Close the back of the reducer that bends a robot's wrist, where cartons may knock against it and water may splash. Measured from the back of the reducer's 250 mm flange, its 210 mm body projects 4 mm, and a 206 mm end plate reaches 5.5 mm. Twelve M10 screws on a 230 mm circle hold the reducer to its link. They come in from this side, pass through the cover and must hold 2,300 N m by friction. Low weight counts, since the part sits at the end of a long arm; 400 a year.

The cover is a shallow lid, but it also lies under the heads of the screws that carry the joint. I cast it in A356 without a core, since it draws straight out of the sand, and mill both sides of the rim flat and parallel.

A recess of 210 mm, 6 mm deep, centres it on the reducer's body and clears the end plate by 0.5 mm. The floor is 7 mm thick in the middle, enough for knocks, and the rim 9 mm. Outside, the rim is stepped back by 5 mm, which half sinks the screw heads beside the crown.

Bare milled faces do not surely keep splashed water out, and the clearance holes lead it right into the joint. When the cover is fitted, the rim therefore gets an unbroken thin bead of anaerobic sealant between the recess and the screw holes, where 3.5 mm of flat face is left beside the chamfer. It still lets metal bear on metal. Both faces must be free of grease and paint, and need a new bead whenever the cover has been off.

Aluminium limits the screws. At 18 kN each they hold 12 x 18 x 0.15 x 0.115 = 3.7 kN m, 1.6 times the peak. Each head bears on a ring from 11 to 15.3 mm, some 90 mm², and presses it with 200 MPa. That is about as much as sand-cast A356 takes, and only after heat treatment to T6, which the casting must have. The full preload of a 12.9 screw would crush the rim, so the tightening torque must be set for this joint, and settling tested.

CAD program (build123d, mm):

```python
"""J5 cover. z = 0 is its outer face; the rim meets the back of the reducer's flange at z = 14.
A bead of anaerobic sealant, not drawn, runs there between the recess and the screw holes."""

import math
from functools import cache
from typing import NamedTuple
from build123d import *

CUT = Mode.SUBTRACT


class Bore(NamedTuple):
    """A milled round seat or face about the z axis of a plane, cut from its mouth to its floor."""
    on: Plane
    d: float
    mouth: float
    floor: float
    fit: bool = False  # finished to size, with a lead-in chamfer
    island: float = 0  # a spigot that is left standing


class Flat(NamedTuple):
    """A milled rectangle, centred on a plane."""
    on: Plane
    length: float
    width: float
    mouth: float
    floor: float
    corner: float = 10


class Groove(NamedTuple):
    """A ring cut by a disc cutter that enters at one diameter and stops at another."""
    on: Plane
    enters: float
    stops: float
    mouth: float
    floor: float


class Holes(NamedTuple):
    """A pattern of holes: drilled, tapped, reamed, bored or spot-faced."""
    on: Plane
    at: list
    d: float
    mouth: float
    floor: float
    kind: str = "drill"
    pitch: float = 0  # if not coarse


class Reducer(NamedTuple):
    """A cycloidal reducer: z = 0 is the back of the case's flange, +z points to the output face."""
    flange_d: float
    body_d: float
    carrier_d: float
    bore: float
    back: float
    flange: float
    nose: float
    face: float
    case_screws: tuple  # count, thread, circle
    carrier_screws: tuple
    ratio: float
    rated: float
    kg: float
    pin_turn: float = 180  # of the spring pin that clocks the link on the carrier

    @property
    def pin(self):
        return [polar(self.carrier_screws[2] / 2, self.pin_turn)]


def polar(r, angle):
    return r * math.cos(math.radians(angle)), r * math.sin(math.radians(angle))


def bolt_circle(count, circle, start=0.5):
    return [polar(circle / 2, (k + start) * 360 / count) for k in range(count)]


def oblong(x0, x1, y0, y1, radius=0):
    return [(x, y, radius) if radius else (x, y) for x, y in ((x0, y0), (x1, y0), (x1, y1), (x0, y1))]


def about_z(x=0, y=0, turn=0):
    return Plane((x, y, 0), (*polar(1, turn), 0), (0, 0, 1))


def screw_holes(on, screws, mouth, floor, kind="drill"):
    count, thread, circle = screws
    return Holes(on, bolt_circle(count, circle), thread if kind == "tap" else CLEAR[thread], mouth, floor, kind)


PITCH = {3: 0.5, 4: 0.7, 5: 0.8, 6: 1, 8: 1.25, 10: 1.5, 12: 1.75, 16: 2, 20: 2.5}
CLEAR = {3: 3.4, 4: 4.5, 5: 5.5, 6: 6.6, 8: 9, 10: 11, 12: 13.5, 16: 17.5, 20: 22}
LEAD_IN = 1
CENTRE = [(0, 0)]
ON_Z = about_z()
J5_RV = Reducer(250, 210, 190, 52, 4, 24, 55, 62, (12, 10, 230), (12, 10, 166), 40, 1000, 14)
SIDE_STOCK = 2.5
J5_COVER, J5_COVER_FLOOR = ((206, 5), (J5_RV.flange_d + 4, 14)), 8  # diameter and height of its crown and of its rim
J5_COVER_CUTS = [Bore(ON_Z, 260, 14 + SIDE_STOCK, 14), Bore(ON_Z, J5_RV.body_d, 14, J5_COVER_FLOOR, True), Bore(ON_Z, 260, 5 - SIDE_STOCK, 5, island=J5_RV.body_d + 2),
                 screw_holes(ON_Z, J5_RV.case_screws, 5, 14)]


def outline(*corners):
    """A face through corners (x, y) or (x, y, radius)."""
    turn = sum(a[0] * b[1] - a[1] * b[0] for a, b in zip(corners, corners[1:] + corners[:1]))
    with BuildSketch() as sketch:
        Polygon(*[c[:2] for c in corners[::1 if turn > 0 else -1]], align=None)
        for x, y, radius in (c for c in corners if len(c) == 3):
            fillet(sketch.vertices().sort_by_distance((x, y, 0))[0], radius)
    return sketch.sketch


def centred(length, width, radius=0):
    return oblong(-length / 2, length / 2, -width / 2, width / 2, radius)


def extruded(on, start, end, corners, draft=0, mode=Mode.ADD):
    extrude(on.offset(start) * outline(*corners), end - start, taper=draft, mode=mode)


def revolved(on, *profile, mode=Mode.ADD):
    """A profile of (radius, height) or (radius, height, blend), turned about the plane's z axis."""
    revolve(Plane(on.origin, on.x_dir, -on.y_dir) * outline(*profile), Axis(on.origin, on.z_dir), mode=mode)


def rounds(on, d, start, end, at=CENTRE, mode=Mode.ADD):
    with Locations(on.offset((start + end) / 2)), Locations(*at):
        Cylinder(d / 2, abs(end - start), mode=mode)


def ring(on, bore, outside, start, end, mode=Mode.ADD):
    revolved(on, *oblong(bore / 2, outside / 2, start, end), mode=mode)


def tap_drill(holes):
    """The core drill of a thread, and the level that it reaches."""
    pitch = holes.pitch or PITCH[holes.d]
    return round((holes.d - pitch) * 20) / 20, holes.floor + math.copysign(3 * pitch, holes.floor - holes.mouth)


def machine(cuts):
    """Cuts seats, flats, grooves and holes into the piece that is being built."""
    drilled = []
    for cut in cuts:
        up = math.copysign(1, cut.mouth - cut.floor)
        above, lead = cut.mouth + up * 0.5, cut.mouth - up * LEAD_IN
        match cut:
            case Flat():
                extruded(cut.on, cut.floor, above, centred(cut.length, cut.width, cut.corner), mode=CUT)
            case Groove():
                ring(cut.on, cut.enters, cut.stops, cut.mouth, cut.floor, CUT)
            case Bore(fit=False):
                ring(cut.on, cut.island, cut.d, cut.floor, above, CUT)
            case Bore(island=0) | Holes(kind="bore" | "blind" | "through"):
                r = cut.d / 2
                revolved(cut.on, (0, cut.floor), (r, cut.floor), (r, lead), (r + LEAD_IN + 0.5, above), (0, above), mode=CUT)
            case Bore():
                r = cut.island / 2
                revolved(cut.on, (cut.d / 2, cut.floor), (r, cut.floor), (r, lead), (r - LEAD_IN - 0.5, above), (cut.d / 2, above), mode=CUT)
            case Holes(kind="pointed"):
                revolved(cut.on, (0, cut.floor - up * 0.3 * cut.d), (cut.d / 2, cut.floor), (cut.d / 2, above), (0, above), mode=CUT)
            case Holes():
                with BuildPart(mode=Mode.PRIVATE) as holes:
                    rounds(cut.on, cut.d, above, cut.floor, cut.at)
                    if cut.kind == "tap":
                        rounds(cut.on, tap_drill(cut)[0], cut.mouth, tap_drill(cut)[1], cut.at)
                drilled += holes.solids()
    if drilled:
        add(drilled, mode=CUT)


@cache
def j5_cover_casting():
    (crown, step), (rim, high) = J5_COVER
    with BuildPart() as cover:
        revolved(ON_Z, (0, 0), (crown / 2 - 2, 0, 3), (crown / 2, step - SIDE_STOCK), (rim / 2, step - SIDE_STOCK), (rim / 2 - 0.5, high + SIDE_STOCK), (J5_RV.body_d / 2 - SIDE_STOCK, high + SIDE_STOCK),
                 (J5_RV.body_d / 2 - 6, J5_COVER_FLOOR - 1, 3), (0, J5_COVER_FLOOR - 1))
    return cover.part


with BuildPart() as cover:
    add(j5_cover_casting())
    machine(J5_COVER_CUTS)

result = cover.part
```
